At the tail of an indoor transport vehicle, two upper side rails run back and end free. They need a tie, which also holds the top of the rear cover.

Measure from the cover's inner face, on the vehicle's centreline. The rails are 25.4 square, end at that face, and have their inner faces at x = ±290.6. The tie is welded between them at the same height. The cover is sheet metal and takes two M5 screws from behind at x = ±250, on the rails' mid-height. The space ahead is closed once the vehicle is built, so no nut can be held there. A lifting beam's edge stands 28 mm ahead of the cover's face.

Someone may lean on the cover with 300 N at mid-width. We need 100 a year.

Only 28 mm lies between the cover and the lifting beam. A 25.4 mm square tube fits with 2.6 mm to spare and meets the side rails face to face, so the corners weld without packing.

With 300 N at the middle and the ends taken as free to turn, the moment is 300 x 581 / 4 = 44 N m. The 2.1 mm wall gives a section modulus of about 1330 mm³, hence 33 MPa. S235 is ample, and the welded ends lower the stress further.

The piece is sawn square to 581.2 mm. Two holes in the rear wall at ±250 take flush M5 rivet nuts, set from outside. They are 7 mm, countersunk to 8, so the cover lies flat on the tube. It is powder coated after welding.

The model, in build123d:

```python
"""Upper cross tube.

The origin is at the tube's middle, 12.7 ahead of the cover's inner face; x runs across the vehicle, y to the rear, z up.
"""

from build123d import *

TUBE = 25.4
WALL = 2.1
TUBE_R = 3
RIVET_HOLE = 7
RIVET_HEAD = 8
WIDTH = 650
HALF = WIDTH / 2
FRAME_INSET = 9  # from the vehicle's side in to the side rail's outer face
FRAME_X = HALF - FRAME_INSET
CROSS_L = 2 * (FRAME_X - TUBE)
REAR_SCREW_X = 250
UP = (0, 0, 1)
BACK = (0, 1, 0)
SIDES = (-1, 1)


def facing(point, way=UP):
    """A place whose z points along way."""
    return Plane(point, z_dir=way).location


def rivet_holes(points, way):
    """Through the near wall of a tube, whose face looks along way."""
    with Locations(*[facing(p, way) for p in points]):
        CounterSinkHole(RIVET_HOLE / 2, RIVET_HEAD / 2, TUBE / 2, 90)


def tube_section(plane, width, height):
    with BuildSketch(plane) as sketch:
        RectangleRounded(width, height, TUBE_R)
        RectangleRounded(width - 2 * WALL, height - 2 * WALL, TUBE_R - WALL, mode=Mode.SUBTRACT)
    return sketch.sketch


with BuildPart() as tube:
    extrude(tube_section(Plane.YZ, TUBE, TUBE), CROSS_L / 2, both=True)
    rivet_holes([(s * REAR_SCREW_X, TUBE / 2, 0) for s in SIDES], BACK)

result = tube.part
```
